- Upright backbone of a gripper that hangs beside a lifting arm's wrist, 160 mm from the wrist's axis.
- Heights from the wrist housing's lower end. A 60 mm square arm from the wrist joins the inner face at −55. The clamp's beam is welded under the foot at −595.
- A button box sits on one side, centred at +258. On the opposite side a tubular handle, 25 mm, is welded on at −250 and −460.
- A 12 mm sleeve of control tubes enters from the button box at +228 and leaves toward the wrist at −445, each through an 18 mm rubber grommet. Hose clips sit on the button box's side, on M5 rivet nuts at −90 and −230, 9 mm off the post's middle toward the wrist.
- Load: 785 N hanging 182 mm outside the post's axis, and a 100 N push 220 mm below the foot.
- Free room up to +600. 150 a year.

The post has to carry tubes inside and take flat plates on all sides, so square tube suits it better than bar or round tube. The 60 mm size matches the arm that joins it.

With a 3 mm wall the section has 11.7 cm³. The hanging load gives 143 N m and the push 76 N m at the arm, so about 19 MPa; plain S235 is enough. The wall also holds the M5 rivet nuts, which need 7 mm holes.

It's sawn square at both ends, 1,125 mm long, from −595 to +530. Two 18 mm holes take the sleeve's grommets, one behind the button box and one in the inner face at −445.

Two 6 mm holes lie behind the handle's ends. Without them the handle would be sealed while it's welded on.

CAD program (CadQuery, mm):

```python
"""Post."""

import cadquery as cq

RIVET_NUTS = {5: (7, 10, 1, 12.3, 5.5), 6: (9, 13, 1.5, 13.7, 6.5)}  # hole, head, head's height, depth as set, thread
CLIP_REACH = 18
VENT = 6
POST = 60
POST_WALL = 3
POST_TOP = 530
POST_FOOT = -595
POST_CLIPS = (-90, -230)
BUTTON_Z = 258
HANDLE_H = 210
LOW_HANDLE_Z = -355
SLEEVE_IN, SLEEVE_OUT_Z = (0, -30), -445  # where the sleeve enters, across and up from the button box's middle, and the height at which it leaves
HOSE = 12
GROMMET_WALL = 3
LOW_HANDLE_LEGS = [LOW_HANDLE_Z + side * HANDLE_H / 2 for side in (-1, 1)]


def square_tube(size, wall, plane, length):
    """EN 10219 hollow section."""
    inner = size - 2 * wall
    bore = cq.Workplane(plane).rect(inner, inner).extrude(length).edges("|Z").fillet(wall)
    return cq.Workplane(plane).rect(size, size).extrude(length).edges("|Z").fillet(2 * wall).cut(bore)


def grommet_hole(hose):
    return hose + 2 * GROMMET_WALL


front = cq.Workplane("XZ", origin=(0, -POST / 2, 0))
left = cq.Workplane("ZY", origin=(-POST / 2, 0, 0))
back = cq.Workplane("ZX", origin=(0, POST / 2, 0))

post = (
    square_tube(POST, POST_WALL, cq.Plane(origin=(0, 0, POST_FOOT)), POST_TOP - POST_FOOT)
    .copyWorkplane(front)
    .pushPoints([(-CLIP_REACH / 2, z) for z in POST_CLIPS])
    .hole(RIVET_NUTS[5][0], POST_WALL)
    .copyWorkplane(front)
    .pushPoints([(0, BUTTON_Z + SLEEVE_IN[1])])
    .hole(grommet_hole(HOSE), POST_WALL)
    .copyWorkplane(left)
    .pushPoints([(SLEEVE_OUT_Z, 0)])
    .hole(grommet_hole(HOSE), POST_WALL)
    .copyWorkplane(back)
    .pushPoints([(z, 0) for z in LOW_HANDLE_LEGS])
    .hole(VENT, POST_WALL)
)

result = post
```
